This part closes the front of a driverless tractor's chassis and carries its sprung bumper. Heights are from the floor, widths from the centreline.

- Behind it, two upright webs meet it at 165 to 175 each side, from 266 high up to a deck whose underside is at 430.
- In front, two bumper arms hang in forks at ±190; the forks are joined to this part between 325 and 430 high.
- Bumper springs bear at ±190, 285 high, with 100 to 280 N each.
- When the tractor pushes a wall, each arm bears on it at 137 high with 3.5 kN.
- The nose cover is held at ±290, 290 and 400 high.
- Scanner brackets join it at ±236 to 242, 125 to 225 high.
- Cables in 24 mm grommets pass at ±300, 175 high, and 60 to the left, 150 high.
- The nose cover leaves 354 each side; keep 100 above the floor.
- Outdoor use; 150 a year.

The arms' blow decides this part. Below the webs the plate stands free, and 3.5 kN at each arm acts 129 mm under their ends: 900 N m in all. Over 660 mm of width, 10 mm of S355 sees about 82 N/mm², averaged across the plate.

A flat laser-cut plate does everything here, because all the neighbours meet it square. It runs from 125 to 430 mm high. The lower edge leaves 12 mm of metal under the arms' contact points, and the upper edge meets the deck's underside for welding.

The four cover points are tapped M6 for standoffs. The two spring points are tapped M12, so that a screw head can locate each spring. Three 24 mm holes take the grommets. The cut edges are broken on both faces.

CAD program (build123d, mm):

```python
"""Front plate, drawn lying flat: x runs to the tractor's right from the centreline, y up from the floor, and z back from the front face."""

from build123d import *

NOSE_SCREWS = [(x, z) for x in (-290, 290) for z in (290, 400)]


def grid(across, along, centre=(0, 0)):
    """The corners of a rectangle; its two ends, if one side is 0."""
    return sorted({(centre[0] + i * across / 2, centre[1] + j * along / 2) for i in (-1, 1) for j in (-1, 1)})


def outline(points, radii=0):
    """A face through these corners, rounded; radii: one for all, or one for each."""
    radii = radii if isinstance(radii, (list, tuple)) else [radii] * len(points)
    face = Face(Wire.make_polygon([(x, y, 0) for x, y in points]))
    for point, radius in zip(points, radii):
        if radius:
            face = face.fillet_2d(radius, [face.vertices().sort_by_distance((*point, 0))[0]])
    return face if face.normal_at().Z > 0 else -face


def box_outline(x0, x1, y0, y1, radius=0):
    return outline([(x0, y0), (x1, y0), (x1, y1), (x0, y1)], radius)


def plate(shape, thickness, holes=(), windows=()):
    """A flat plate on z = 0. holes: (centres, diameter) pairs."""
    with BuildPart() as part:
        with BuildSketch():
            add(shape)
            for cut in windows:
                add(cut, mode=Mode.SUBTRACT)
            for centres, diameter in holes:
                with Locations(centres):
                    Circle(diameter / 2, mode=Mode.SUBTRACT)
        extrude(amount=thickness)
    return part.part


PLATE_T = 10
BELLY_Z = 125
NOSE_DECK_Z = 440
SCANNER_Z = 175
SCANNER_LEAD_X = 300
LOOM_HOLE = 24
BUMPER_X = 190
BUMPER_SPRING_Z = 285
EDGE_CABLE_AT = (-60, 150)

holes = [(NOSE_SCREWS, 6), (grid(2 * BUMPER_X, 0, (0, BUMPER_SPRING_Z)), 12), ([*grid(2 * SCANNER_LEAD_X, 0, (0, SCANNER_Z)), EDGE_CABLE_AT], LOOM_HOLE)]

result = plate(box_outline(-330, 330, BELLY_Z, NOSE_DECK_Z - PLATE_T), PLATE_T, holes)
```
